This upright header feeds hot refrigerant to an air-cooled condenser and collects the liquid, in two passes. The core is furnace brazed as one. Heights are from the lowest flat tube's centre, in mm.
- 70 flat tubes, 22 × 2.3 with round edges, at a pitch of 10. They end 4 short of the header's axis.
- The upper 50 tubes are the first pass, the lower 20 the second.
- Gas enters at 744 through a 13 mm bore, liquid leaves at 155 through 9 mm. Both face the cabinet's inside, square to the tubes, through brazed saddles 45 across.
- Plugs 4 mm thick close the ends and part the passes. They are entered from the side away from the tubes.
- Two plates hold the header in eyes of 32.1 mm bore.
- Test pressure 46 bar; gas up to 90 °C.
- 400 a year.

Brazing leaves 3003 soft, so the wall is sized for annealed metal. I start from round tube, 32 mm outside, which leaves a 0.1 mm brazing gap in the eyes. With a 2.5 mm wall the test pressure gives 4.6 × 14.75 / 2.5 = 27 MPa, and 36 MPa between the slots, where 7.6 mm of every 10 remains. That is close to yield, so a burst test is due. A 1.5 mm wall would see about 62 MPa.

The tube is sawn to 792 mm and milled. The 70 slots are 22.1 × 2.4 mm, a close gap for filler, which comes as cladding on the tube's outside. The 27 mm bore lets the flat tubes' full width enter.

Three slits in the back take the plugs; the middle one lies between the 20th and 21st tubes. The liquid bore sits midway between two slots, where most metal is left. The header runs on past the top tube to carry the gas saddle.

CAD program (build123d, mm):

```python
"""Inlet header.

z = 0 is its lower end, 23.85 below the lowest flat tube's centre; the tubes enter from +y, and the ports face +x.
The heights among the constants are from the floor under the cabinet, 183.85 below that centre.
"""

from build123d import *
from build123d.topology import SkipClean

CUT = Mode.SUBTRACT
BRAZE_GAP = 0.1
HEADER_D = 32
HEADER_WALL = 2.5
COIL_Z = 175
COIL_DEEP = 22
TUBES = 70
TUBE_H = 2.3
FIN_H = 7.7
TUBE_PITCH = TUBE_H + FIN_H
FIRST_TUBE = COIL_Z + FIN_H + TUBE_H / 2
HEADER_Z, HEADER_TOPS, BAFFLE_Z = 160, (952, 898), 377
PLUG_H = 4
PLUG_IN = 5
GAS_STUB, LIQUID_STUB = (13, 10), (9, 11.5)  # the bore, and the back's distance from the header's axis: the saddle laps three walls all round the hole
PLUG_Z = [(*baffle, HEADER_Z + PLUG_IN, top - PLUG_IN - PLUG_H) for top, baffle in zip(HEADER_TOPS, ([BAFFLE_Z], []))]
GAS_Z = 928
LIQUID_Z = FIRST_TUBE + 15.5 * TUBE_PITCH
HEADER_PORTS = [(LIQUID_Z, LIQUID_STUB[0]), (GAS_Z, GAS_STUB[0])]


def prism(sketch, plane, start, end, mode=Mode.ADD):
    extrude(plane.offset(start) * sketch, end - start, dir=plane.z_dir, mode=mode)


def circles(d, spots=((0, 0),), bore=0):
    with BuildSketch() as sketch:
        with Locations(*[s[:2] for s in spots]):
            Circle(d / 2)
            if bore:
                Circle(bore / 2, mode=CUT)
    return sketch.sketch


def oblongs(w, h, r=0, spots=((0, 0),)):
    with BuildSketch() as sketch:
        with Locations(*spots):
            RectangleRounded(w, h, r) if r else Rectangle(w, h)
    return sketch.sketch


def holes(d, spots, plane=Plane.XY, start=-5, end=5):
    prism(circles(d, spots), plane, start, end, CUT)


def disc(d, start, end, plane=Plane.XY, bore=0, mode=Mode.ADD):
    prism(circles(d, bore=bore), plane, start, end, mode)


def ring(d, bore, length):
    with BuildPart() as p:
        disc(d, 0, length, bore=bore)
    return p.part


def flat_ovals(play, spots=((0, 0),)):
    with BuildSketch() as sketch:
        with Locations(*spots):
            SlotOverall(COIL_DEEP + play, TUBE_H + play)
    return sketch.sketch


top = HEADER_TOPS[0]
plugs = PLUG_Z[0]
ports = HEADER_PORTS

slots = [FIRST_TUBE + k * TUBE_PITCH - HEADER_Z for k in range(TUBES)]
levels = [0, *[z - TUBE_H for z in slots], slots[-1] + TUBE_H, top - HEADER_Z]
with BuildPart() as p, SkipClean():
    add([Pos(0, 0, start) * ring(HEADER_D, HEADER_D - 2 * HEADER_WALL, end - start) for start, end in zip(levels, levels[1:])])
    prism(flat_ovals(BRAZE_GAP, [(0, z) for z in slots]), Plane.XZ, -HEADER_D, 0, CUT)
    prism(oblongs(2 * HEADER_D, PLUG_H + BRAZE_GAP, 0, [(0, z + PLUG_H / 2 - HEADER_Z) for z in plugs]), Plane.XZ, 0, HEADER_D, CUT)
    for z, bore in ports:
        holes(bore, [(0, z - HEADER_Z)], Plane.YZ, 0, HEADER_D)

result = p.part
```
